Overload protection in a 30 A breaker pole comes from a strip that the current heats and bends upward until it lifts a trip lever. With x forward from the rail's face and z from the pole's mid-plane toward the cover, it is welded to a 7 mm wide steel shelf, flat from x = 7 to 10, and a copper braid is welded on top at x = 24. The lever's 1.8 mm finger waits at x = 41 with its underside 4.7 mm below the shelf's face; the way there lies between a stud head ending at z = 1.3 and the lever's plate at z = 3.7. The end should move freely for 1.2 mm, as far as 30 A bend it, and release the latch at 2.1 mm against about 1.8 N; 300,000 strips are needed a year.

The strip must bend far enough when hot and still push with 1.8 N. I stamp it from 0.9 mm bimetal, 6.8 mm wide. With a specific deflection of 15.5 x 10⁻⁶ per kelvin and 30 mm of free length, a rise of 135 K gives 15.5 x 10⁻⁶ x 135 x 30²/0.9 = 2.1 mm. The real rise at overload is to be tested.

At full width its stiffness would be about 7 N/mm, so 1.8 N costs at least 0.26 mm of the 0.9 mm working travel. At 135 K the loaded end therefore reaches 1.84 mm at most. To stand at 2.1 mm against 1.8 N, the strip must bend 2.36 mm when free, which takes a rise of at least 152 K.

Only the part between shelf and braid carries current, with a section of 6.1 mm². Beyond the braid it tapers between x = 27 and 31.5 to a tongue 1.7 mm wide. This runs from z = 1.7 to 3.4, so it passes 0.4 mm from the stud's head and 0.3 mm from the lever's plate.

The tongue steps down 6.85 mm and then forward, because it has to lift the finger from below. The bends have an inside radius of one thickness.

The model, in OpenSCAD:

```openscad
// Bimetal.

$fn = 96;

FRONT = 64;
NOSE = 22.5;
SHELF = 14;
RUNNER_T = 0.8;
BIMETAL_T = 0.9;
BIMETAL_W = 6.8;
BIMETAL_Y = SHELF + (RUNNER_T + BIMETAL_T) / 2;
BIMETAL = [[7, BIMETAL_Y], [38, BIMETAL_Y], [38, 8], [42.8, 8]];
STIRRUP_W = 1.7;  // its narrow, cranked end carries no current and lifts the trip lever's finger
BIMETAL_TAPER = [27, 31.5];
eps = 0.01;

function unit(v) = v / norm(v);
function left(v) = [-v[1], v[0]];

// The quarter bend at corner p, at a distance to the left of the centre line.
function bend(before, p, after, radius, distance) =
    let (
        a = unit(before - p),
        b = unit(after - p),
        centre = p + radius * (a + b),
        r = radius - sign(cross(-a, b)) * distance,
        steps = ceil($fn / 4)
    )
    [for (i = [0 : steps])
        let (t = 90 * i / steps)
        centre - r * (cos(t) * b + sin(t) * a)];

// One side of a strip whose path turns in right angles.
function side(path, radius, distance) =
    let (n = len(path))
    concat(
        [path[0] + distance * left(unit(path[1] - path[0]))],
        [for (i = [1 : n - 2])
            each bend(path[i - 1], path[i], path[i + 1], radius, distance)],
        [path[n - 1] + distance * left(unit(path[n - 1] - path[n - 2]))]
    );

// A strip bent along its centre line.
module strip(path, thickness, width, radius) {
    upper = side(path, radius + thickness / 2, thickness / 2);
    lower = side(path, radius + thickness / 2, -thickness / 2);
    linear_extrude(width, center = true)
        polygon(concat(upper, [for (i = [len(lower) - 1 : -1 : 0]) lower[i]]));
}

// What is cut away beside the stirrup, as (along, across).
module bimetal_scrap(wide, narrow, end) {
    edge = BIMETAL_W / 2;
    polygon([
        [wide, -edge],
        [wide, -edge - eps],
        [end, -edge - eps],
        [end, edge - STIRRUP_W],
        [narrow, edge - STIRRUP_W]
    ]);
}

difference() {
    strip(BIMETAL, BIMETAL_T, BIMETAL_W, BIMETAL_T);
    translate([0, NOSE, 0])
        rotate([90, 0, 0])
            linear_extrude(NOSE)
                bimetal_scrap(BIMETAL_TAPER[0], BIMETAL_TAPER[1], FRONT);
}
```
